- The forearm of a welding robot, from the roll gearbox to the bending wrist. Datum: the wrist's centre; x forward.
- Rear: gearbox face at x = −730, pilot 140 mm, twelve M5 on 129 mm. A 44 mm tube with four cables is pressed in on the axis.
- Front: a swinging housing, 76 mm wide, turns between two supports. Right: gearbox, flange 76 mm seated at y = −50, spigot 58 mm, eight M4 on 68 mm. Left: bearing 65 × 7 mm, outer face at y = 58.
- The housing swings 140° one way and 115° the other, and carries a 72 mm tool that begins 110 mm from the wrist's centre.
- Two motors, 55 mm square, sit crosswise 130 mm (right) and 190 mm (left) behind the wrist and drive belts on the outer sides. They are plugged in after fitting.
- Also screwed to the outer sides: the bearing's retainer, four M3 on 75 mm; each motor's plate, four M4 at 20 × 68 mm; a cover on each side, seven M4.
- Mastering: a gauge in an M8 thread, 50 mm behind the wrist on the right, feels a notch in the swinging housing. Another, on the elbow, feels a V notch in the left of the root's rim.
- Load: 80 N, 0.35 m ahead of the wrist.
- Splash-proof, light; 1,200 a year.

Cables and motors go inside and mass counts, so this is a hollow A356 casting, made in sand with a core in the tube and one in the fork.

The tube narrows from 114 mm at the root to 94 mm at the waist, with 6 mm walls. At the waist, 330 mm behind the wrist, the load gives 80 × 0.68 = 54 Nm, or 1.6 MPa on 34,300 mm³. The wall is therefore what sand casting fills reliably, not what strength asks for.

In front, two cheeks 18 mm thick leave an 80 mm gap, 2 mm clear of the housing on each side. The throat is scooped to a 38.5 mm radius, so the 72 mm tool passes at 140° with 2.5 mm to spare.

Both outer faces are milled flat at ±58 mm for bearing seat, gearbox, motors and covers. Each motor enters by a 64 × 58 mm window. The right one runs into a hand hole for plugging both motors, and a cast bridge opposite holds the cable tie.

The model, in build123d:

```python
"""Forearm."""

import math
from bisect import bisect
from functools import cache
from itertools import accumulate
from typing import Callable, NamedTuple
from build123d import *

class Holes(NamedTuple):
    """Like holes in one face, whose z points out of the metal."""
    face: Plane
    at: list
    d: float
    depth: float
    kind: str = "through"  # through, tap, tap through, ream, ream through, countersunk
    seat: tuple = ()  # spot face or counterbore that ends on the face: diameter, height
    fine: float = 0  # pitch, if not coarse
    sink: float = 0  # diameter of a countersink


class Bore(NamedTuple):
    """A flat-bottomed round recess under a face, with its lead-in chamfer."""
    face: Plane
    d: float
    depth: float
    lead: float = 0


class Notch(NamedTuple):
    """A mastering notch: a 90 degree V along the x of a face."""
    face: Plane
    length: float
    depth: float = 1.5


class Pocket(NamedTuple):
    """A milled recess under a face; shape gives its sketch."""
    face: Plane
    shape: Callable
    depth: float


def polar(r, angle):
    return r * math.cos(math.radians(angle)), r * math.sin(math.radians(angle))


def ring(circle, count, start=None):
    """Points on a bolt circle; they straddle the x axis unless a start angle is given."""
    return [polar(circle / 2, (180 / count if start is None else start) + k * 360 / count) for k in range(count)]


def grid(dx, dy, x=0, y=0):
    return [(x + i * dx / 2, y + j * dy / 2) for i, j in ((1, 1), (-1, 1), (-1, -1), (1, -1))]


def back(plane, z=0):
    """The plane at z along another, looking the other way."""
    return Plane(plane.offset(z).origin, plane.x_dir, -plane.z_dir)


def facing(origin, normal, x_dir=None):
    return Plane(origin, x_dir or ((0, 1, 0) if abs(normal[0]) > 0.9 else (1, 0, 0)), normal)


REAR = (-1, 0, 0)
LEFT = (0, 1, 0)
RIGHT = (0, -1, 0)
UP = (0, 0, 1)
MIDDLE = [(0, 0)]
PITCH = {3: 0.5, 4: 0.7, 5: 0.8, 6: 1, 8: 1.25, 10: 1.5, 12: 1.75, 16: 2}
CLEAR = {3: 3.4, 4: 4.5, 5: 5.5, 6: 6.6, 8: 9, 10: 11, 12: 13.5, 16: 17.5}
DRAFT = 1.5
SLOPE = math.tan(math.radians(DRAFT))
STOCK = 3  # on cast faces that are machined
WARM_PRESS = 0.03  # on a bearing's seat in aluminium, N7: it still grips at 60 C
FOREARM_L = 949
RANGE = {"A1": (-185, 185), "A2": (-185, 65), "A3": (-138, 175), "A4": (-165, 165), "A5": (-115, 140), "A6": (-350, 350)}
ELBOW_FRONT = 175
A4_OUTPUT_BOLTS = ring(129, 12, 0)
A4_PILOT = 140
A4_OUTPUT_Z = 44
BELT_PITCH = 5
GUIDE_BORE = 37
GUIDE_SEAT = (44, 24)
ROOT_X = ELBOW_FRONT + A4_OUTPUT_Z - FOREARM_L
ROOT = facing((ROOT_X, 0, 0), REAR)
ROOT_R, ROOT_T, ROOT_SEAT_R = 76, 12, 59.5
FOREARM_ROWS = [(ROOT_X + 6, -57, 57, 57, 2), (-650, -52, 52, 52, 2), (-500, -49, 49, 49, 2), (-330, -47, 47, 47, 2), (-290, -47, 47, 47, 2), (-240, -49, 49, 50, 2.2), (-190, -51, 51, 53, 2.6)]
FOREARM_WALL, TIE_BRIDGE_X, TIE_BRIDGE_Y = 6, -300, 41  # the wires are tied to a bridge across from the hand hole
HAND_HOLE = (-224, -150, -25, 25, 14)  # under the A5 cover, over both motors' plugs
FORK_R, FORK_GAP, FORK_BACK, FORK_THROAT_R, FORK_EDGE_R = 50, 80, -92, 30, 4
CHEEK_POCKETS = [((-92, -46, -33, 33, 12), 11), ((-146, -70, -28, 28, 12), 6)]  # cast under the A6 belt: outline and depth
WRIST_Y, WRIST_TAIL_X, WRIST_TAIL_R, WRIST_ROOM_Y = 58, -194, 47, 46
WRIST_BELLY = [(0, 6), (22, 5), (44, 2.6), (WRIST_Y + STOCK, -0.5)]  # y, and how far the wrist swells beyond its cheeks' outline there
SCOOP_R = 38.5  # the throat is scooped out for the tool at the end of A5's travel
PULLEY_TEETH = 24
SLIDE_SCREWS = grid(20, 68)
WINDOW = (64, 58, 8)
COVER_SCREWS = [*[(x, s * z) for x, z in ((22, 37), (-70, 42), (-160, 40.5)) for s in (1, -1)], (-234, 0)]


class Side(NamedTuple):
    """One side of the wrist: its machined face and the length of its belt."""
    face: Plane
    belt: float

    @property
    def motor_x(self):
        return -(self.belt - PULLEY_TEETH * BELT_PITCH) / 2


A5_SIDE, A6_SIDE = Side(facing((0, -WRIST_Y, 0), RIGHT), 380), Side(facing((0, WRIST_Y, 0), LEFT), 500)
A5_SEAT_Z = -8
A5_GAUGE_R = 50
A5_GAUGE = facing((-A5_GAUGE_R, A5_SIDE.face.origin.Y, 0), RIGHT, UP)
A5_CASE = (76, 58)
A5_CASE_BOLTS = ring(68, 8, 0)
TRUNNION_BEARING = (50, 65, 7)
RETAINER_BORE = 61
RETAINER_SCREWS = ring(75, 4, 0)
FOREARM_CUTS = {
    "root": [Bore(ROOT.offset(9), 160, 5), Bore(ROOT.offset(4), A4_PILOT, 4, 0.5), Bore(ROOT, *GUIDE_SEAT, 0.5), Holes(ROOT, A4_OUTPUT_BOLTS, CLEAR[5], ROOT_T + 1)],
    "A5": [Bore(A5_SIDE.face, A5_CASE[0] + 1, -A5_SEAT_Z), Bore(A5_SIDE.face.offset(A5_SEAT_Z), A5_CASE[1], 11, 0.5), Holes(A5_SIDE.face.offset(A5_SEAT_Z), A5_CASE_BOLTS, 4, 11, "tap through")],
    "A4 notch": Notch(facing((ROOT_X + 4, ROOT_R, 0), LEFT), 22), "A5 gauge": Holes(A5_GAUGE, MIDDLE, 8, 19, "tap through"),
    "A6": [Bore(A6_SIDE.face, TRUNNION_BEARING[1] - WARM_PRESS, TRUNNION_BEARING[2], 0.5), Bore(A6_SIDE.face, RETAINER_BORE, 19)], "retainer": Holes(A6_SIDE.face, RETAINER_SCREWS, 3, 10, "tap"),
    **{name: [Holes(side.face, COVER_SCREWS, 4, 8, "tap"), Holes(side.face, [(x + side.motor_x, y) for x, y in SLIDE_SCREWS], 4, 14, "tap through")] for name, side in (("A5 side", A5_SIDE), ("A6 side", A6_SIDE))},
}


def outline(corners):
    """A sketch inside corners (x, y) or (x, y, radius)."""
    with BuildSketch() as shape:
        Polygon(*[c[:2] for c in corners], align=None)
        for x, y, radius in (c for c in corners if len(c) > 2):
            fillet(shape.vertices().sort_by_distance((x, y, 0))[0], radius)
    return shape.sketch


def oblong(x0, x1, y0, y1, radius=0):
    return outline([(x, y, radius) if radius else (x, y) for x, y in ((x0, y0), (x1, y0), (x1, y1), (x0, y1))])


def panel(width, height, radius=0, x=0, y=0):
    return oblong(x - width / 2, x + width / 2, y - height / 2, y + height / 2, radius)


def discs(d, points=MIDDLE):
    with BuildSketch() as shape:
        with Locations(*points):
            Circle(d / 2)
    return shape.sketch


def upright_slots(width, centres, points):
    with BuildSketch() as shape:
        with Locations(*points):
            SlotCenterToCenter(centres, width, 90)
    return shape.sketch


def prism(shape, z0, z1, plane=Plane.XY, edge=0):
    with BuildPart() as feature:
        extrude(Plane.XY.offset(z0) * shape, z1 - z0, dir=UP)
        if edge:
            fillet(feature.edges().group_by(Axis.Z)[0] + feature.edges().group_by(Axis.Z)[-1], edge)
    return plane.location * feature.part


def drafted(shape, z0, z1, edge=0, plane=Plane.XY, draft=DRAFT):
    """A sketch drawn from z0 to z1 with draft; the far edge is rounded."""
    with BuildPart() as feature:
        extrude(shape, abs(z1 - z0), taper=draft)
        if edge:
            fillet(feature.faces().sort_by(Axis.Z)[-1].edges(), edge)
        if z1 < z0:
            mirror(about=Plane.XY, mode=Mode.REPLACE)
    return plane.offset(z0).location * feature.part


def turned(profile, plane=Plane.XY):
    """A profile of (radius, z) or (radius, z, fillet), revolved about the plane's z."""
    with BuildPart() as feature:
        revolve(Plane.XZ * outline(profile), Axis.Z)
    return plane.location * feature.part


def stepped(z, *steps, bore=0, plane=Plane.XY):
    """A round body from z through steps of (diameter, up to z)."""
    profile = [(bore / 2, z)]
    for d, top in steps:
        profile += [(d / 2, profile[-1][1]), (d / 2, top)]
    return turned([*profile, (bore / 2, steps[-1][1])], plane)


def tap_drill(h):
    return round(h.d - (h.fine or PITCH[h.d]) + 0.01, 1)


def drilled_depth(h):
    """How deep the drill's full diameter goes under a thread or a reamed hole."""
    return h.depth + (3 * (h.fine or PITCH[h.d]) if h.kind == "tap" else 1.5 if h.kind == "ream" else 0)


def flat_list(cuts):
    if isinstance(cuts, (Holes, Bore, Notch, Pocket)):
        return [cuts]
    return [c for group in (cuts.values() if isinstance(cuts, dict) else cuts) for c in flat_list(group)]


def machine(*cuts):
    """Takes pockets, notches, bores and holes out of the part that is being built."""
    for c in flat_list(cuts):
        if isinstance(c, Pocket):
            add(prism(c.shape(), -c.depth, 0, c.face), mode=Mode.SUBTRACT)
            continue
        if isinstance(c, Notch):
            add(drafted(Rot(0, 0, 90) * upright_slots(2 * c.depth + 0.2, c.length, MIDDLE), 0.1, 0.03 - c.depth, 0, c.face, 45), mode=Mode.SUBTRACT)
            continue
        r = c.d / 2
        if isinstance(c, Bore):
            mouth = [(r, -c.lead), (r + c.lead + 0.05, 0.05), (0, 0.05)] if c.lead else [(r, 0), (0, 0)]
            add(turned([(0, -c.depth), (r, -c.depth), *mouth], c.face), mode=Mode.SUBTRACT)
            continue
        bottom = [(0, -c.depth - 0.1), (r, -c.depth - 0.1)]
        if c.kind in ("tap", "ream"):
            core, deep = tap_drill(c) / 2 if c.kind == "tap" else r - 0.04, drilled_depth(c)
            bottom = [(0, -deep - 0.6 * core), (core, -deep), (core, -c.depth), (r, -c.depth)]
        mouth = [(r, 0.5), (0, 0.5)]
        if c.seat:
            mouth = [(r, 0), (c.seat[0] / 2, 0), (c.seat[0] / 2, c.seat[1]), (0, c.seat[1])]
        if c.kind == "countersunk":
            mouth = [(r, r - c.sink / 2), (c.sink / 2, 0), (0, 0)]
        hole = turned(bottom + mouth)
        add([c.face.location * Pos(x, y) * hole for x, y in c.at], mode=Mode.SUBTRACT)


def flowing_section(x, z0, z1, half, fullness):
    """A section across x: 2 is an ellipse, 3 full. Both sides lean in from the parting at y = 0."""
    z, tall, edges = (z0 + z1) / 2, (z1 - z0) / 2, []
    lean = SLOPE * half
    turns = [k * math.pi / 400 for k in range(401)]
    rise = [abs(math.sin(t)) ** (2 / fullness) if 0 < k < 400 else 0 for k, t in enumerate(turns)]
    for wide in (half, -half):
        fine = [Vector(x, wide * r, z + (tall - lean * r) * math.copysign(abs(math.cos(t)) ** (2 / fullness), math.cos(t))) for t, r in zip(turns, rise)]
        run = [0, *accumulate((b - a).length for a, b in zip(fine, fine[1:]))]
        spots = [(bisect(run, s := run[-1] * k / 12) - 1, s) for k in range(1, 12)]
        points = [fine[0], *(fine[i] + (fine[i + 1] - fine[i]) * ((s - run[i]) / (run[i + 1] - run[i])) for i, s in spots), fine[-1]]
        ways = [Vector(0, way * wide, -lean).normalized() * (run[-1] / 12) for way in (1, -1)]
        edges.append(Edge.make_spline(points, ways, parameters=list(range(13)), scale=False))
    return Wire(edges)


def flowing(rows, wall=0, count=16):
    """A smooth body along x through rows; with a wall, the room inside it."""
    steps = [b[0] - a[0] for a, b in zip(rows, rows[1:])]
    rates = [[(v - u) / h for u, v in zip(a, b)] for a, b, h in zip(rows, rows[1:], steps)]
    slopes = [rates[0], *([2 * p * q / (p + q) if p * q > 0 else 0 for p, q in zip(a, b)] for a, b in zip(rates, rates[1:])), rates[-1]]
    sections = []
    for i in range(count):
        s, k = i * sum(steps) / (count - 1), 0
        while k < len(steps) - 1 and s > steps[k]:
            s, k = s - steps[k], k + 1
        t, h = s / steps[k], steps[k]
        x, z0, z1, half, fullness = [(1 + 2 * t) * (1 - t) ** 2 * a + t * (1 - t) ** 2 * h * p + t * t * (3 - 2 * t) * b + t * t * (t - 1) * h * q
                                     for a, b, p, q in zip(rows[k], rows[k + 1], slopes[k], slopes[k + 1])]
        steep = math.hypot(1, (1 - t) * slopes[k][1] + t * slopes[k + 1][1])
        sections.append(flowing_section(x, z0 + wall * steep, z1 - wall, half - wall, fullness))
    return Solid.make_loft(sections)


def cheek_outline(inset=0):
    """The outline of the wrist's cheeks: round about A5, and round again at the tail."""
    return lever(FORK_R - inset, WRIST_TAIL_R - inset, (WRIST_TAIL_X, 0))


def wrist_body():
    with BuildPart() as wrist:
        loft([Plane.XZ.offset(y) * cheek_outline(-swell) for y, swell in WRIST_BELLY])
        mirror(about=Plane.XZ)
    return wrist.part


@cache
def forearm_skin():
    with BuildPart() as skin:
        add(flowing(FOREARM_ROWS))
        add(turned([(0, -ROOT_T - 5), (50, -ROOT_T - 5), (ROOT_R + 2, -ROOT_T - 2), (ROOT_R + 2, 4 + STOCK), (0, 4 + STOCK)], ROOT))
        add(wrist_body())
        add([drafted(oblong(*span), STOCK + 1, -deep, 4, A6_SIDE.face) for span, deep in CHEEK_POCKETS], mode=Mode.SUBTRACT)
    return skin.part


def scoops(wall=0):
    return [Rot(0, s * RANGE["A5"][1], 0) * prism(discs(2 * (SCOOP_R + wall)), 60, 180, Plane.YZ) for s in (1, -1)]


def fork_gap():
    with BuildPart() as gap:
        add(prism(oblong(FORK_BACK, 90, -FORK_GAP / 2, FORK_GAP / 2, FORK_THROAT_R), -70, 70))
        add(scoops())
    return gap.part


@cache
def forked_skin():
    with BuildPart() as skin:
        add(forearm_skin())
        add(fork_gap(), mode=Mode.SUBTRACT)
        fillet(skin.edges(Select.NEW), FORK_EDGE_R)
    return skin.part


def wrist_opening(side, grow=0):
    """A motor's window; on the A5 side it runs on into the hand hole."""
    (long, wide, corner), (x0, x1, z0, z1, r) = WINDOW, HAND_HOLE
    with BuildSketch() as shape:
        add(panel(long + 2 * grow, wide + 2 * grow, corner, side.motor_x))
        if side is A5_SIDE:
            add(oblong(x0 - grow, x1, z0 - grow, z1 + grow, r))
    return shape.sketch


@cache
def forearm_room():
    with BuildPart() as room:
        add(prism(cheek_outline(3), -WRIST_ROOM_Y, WRIST_ROOM_Y, Plane.XZ, 10))
        split(bisect_by=facing((FORK_BACK - FOREARM_WALL + 0.5, 0, 0), REAR))
        add(scoops(FOREARM_WALL - 1), mode=Mode.SUBTRACT)
        add(flowing(FOREARM_ROWS, FOREARM_WALL))
        split(bisect_by=back(ROOT, -28))
        add(stepped(-36, (GUIDE_BORE, STOCK), (A4_PILOT - 2 * STOCK, 12), plane=ROOT))
        add([prism(wrist_opening(side), -24, 10, side.face) for side in (A5_SIDE, A6_SIDE)])
        add(prism(panel(36, 22, 5, TIE_BRIDGE_X, TIE_BRIDGE_Y - 7) - panel(18, 22, 3, TIE_BRIDGE_X, TIE_BRIDGE_Y), -4, 4), mode=Mode.SUBTRACT)
    return room.part


def lever(r0, r1, at):
    """The outline round two circles, the first at the origin."""
    way = math.degrees(math.atan2(at[1], at[0]))
    side = math.degrees(math.acos((r0 - r1) / math.hypot(*at)))
    near, far = [polar(r0, way + a) for a in (side, 180, -side)], [Vector(at) + Vector(polar(r1, way + a)) for a in (-side, 0, side)]
    with BuildSketch() as shape:
        with BuildLine():
            ThreePointArc(*near)
            Line(near[2], far[0])
            ThreePointArc(*far)
            Line(far[2], near[0])
        make_face()
    return shape.sketch


with BuildPart() as forearm:
    add(forked_skin())
    add(forearm_room(), mode=Mode.SUBTRACT)
    add([prism(cheek_outline(-10), 0, 12, side.face) for side in (A5_SIDE, A6_SIDE)], mode=Mode.SUBTRACT)
    add(turned([(ROOT_SEAT_R, -ROOT_T - 6), (90, -ROOT_T - 6), (90, 10), (ROOT_R, 10), (ROOT_R, -ROOT_T), (ROOT_SEAT_R, -ROOT_T)], ROOT), mode=Mode.SUBTRACT)
    machine(FOREARM_CUTS)

result = forearm.part
```
